A hollow spindle turns half a turn and back under a laser head. Design what holds its two bearings to the head's floor.

Take z = 0 at the floor's underside, on the spindle's axis. The floor is 10 thick with a 37 bore, and four M3 screws come down through it on a 44.5 circle. The bearings are 20 × 32 × 7, the lower at z −18 to −11, the upper at z 3 to 10. A 23.5 sleeve turns between them. The rotating barrel below, 36 across, starts at z = −20. Keep within 26 of the axis: just beyond, other screws go up into the floor from below.

A wave washer, 31.6 × 26.4, must press the play out of both bearings; it gives 50 N at 1.6 high. Air pressure adds 121 N downward. A blow on the nozzle may bring 700 N, the slide drives' limit, sideways at z = −139. Build 40 a year.

The sideways blow governs. With bearing centres 21 apart, the lower one sees 700 × 145.5 / 21 = 4,850 N and the upper about 4,150. So the lower seat sits in a 51 body, with 9.5 of wall. The upper seat is in a spigot only 2.5 thick, but the floor's bore backs it all round. The bearings themselves are rated for only about 2,400 N at rest, so a full blow dents their tracks: change both after one.

A 26 bore between the seats clears the sleeve and leaves two shoulders. The upper bearing rests on the top one, which carries air load and spring together, 171 N. The lower seat ends 1.6 above its bearing, exactly the washer's working height. That bearing slides, and the spring pushes it down.

The collar is turned from 6061. Spigot and upper seat are cut together; the lower seat is then bored with the spigot in a collet, which keeps the two in line. Its foot stops 1 mm above the barrel. Four M3 threads, 7 deep, take the floor's screws.

The part in CadQuery (millimetres):

```python
"""Collar. Holds the spindle's two bearings. The lower one slides in its seat, and a wave washer presses the play out of both."""

import cadquery as cq

PITCH = {2: 0.4, 3: 0.5, 4: 0.7, 5: 0.8, 6: 1, 8: 1.25, 12: 1.5}
LEAD_IN = 0.5
SPINDLE_BEARING = (20, 32, 7)
LID_T = 6
SPIGOT = 4
COLLAR_D, COLLAR_H, COLLAR_SPIGOT, COLLAR_CIRCLE, COLLAR_SEAM = 51, 19, 37, 44.5, (50.4, -10, 0.5)
COLLAR_BORE = 26
WAVE_HIGH = 1.6


def circle_of(diameter, count=4, start=45):
    return cq.Workplane("XY").polarArray(diameter / 2, start, 360, count)


def turned(outline):
    """Revolves an outline of (diameter, z) about z."""
    return cq.Workplane("XZ").polyline([(d / 2, z) for d, z in outline]).close().revolve(360, (0, 0, 0), (0, 1, 0))


def drilled(body, d, depth, places):
    return body.cut(places.circle(d / 2).extrude(-depth))


def tapped(body, m, depth, places):
    """A blind thread, with its core hole two pitches deeper."""
    body = drilled(body, m, depth, places)
    return drilled(body, round(m - PITCH[m], 1), depth + 2 * PITCH[m], places)


HEAD_FLOOR = LID_T + SPIGOT
LOWER_BEARING_Z, UPPER_BEARING_Z = 1 - COLLAR_H, HEAD_FLOOR - SPINDLE_BEARING[2]
WAVE_Z = LOWER_BEARING_Z + SPINDLE_BEARING[2]
COLLAR_OUTLINE = [(SPINDLE_BEARING[1] + 1, -COLLAR_H), (COLLAR_D - 1, -COLLAR_H), (COLLAR_D, LEAD_IN - COLLAR_H), (COLLAR_D, 0),
                  (COLLAR_SPIGOT - 0.03, 0), (COLLAR_SPIGOT - 0.03, HEAD_FLOOR - LEAD_IN), (COLLAR_SPIGOT - 1.03, HEAD_FLOOR),
                  (SPINDLE_BEARING[1] + 1, HEAD_FLOOR), (SPINDLE_BEARING[1], HEAD_FLOOR - LEAD_IN), (SPINDLE_BEARING[1], UPPER_BEARING_Z),
                  (COLLAR_BORE, UPPER_BEARING_Z), (COLLAR_BORE, WAVE_Z + WAVE_HIGH),
                  (SPINDLE_BEARING[1], WAVE_Z + WAVE_HIGH), (SPINDLE_BEARING[1], LEAD_IN - COLLAR_H)]


def groove(body, root, z, width):
    ring = cq.Workplane("XY", origin=(0, 0, z - width / 2)).circle(root).circle(root / 2).extrude(width)
    return body.cut(ring)


collar = turned(COLLAR_OUTLINE)
collar = groove(collar, *COLLAR_SEAM)
collar = tapped(collar, 3, 7, circle_of(COLLAR_CIRCLE))

result = collar
```
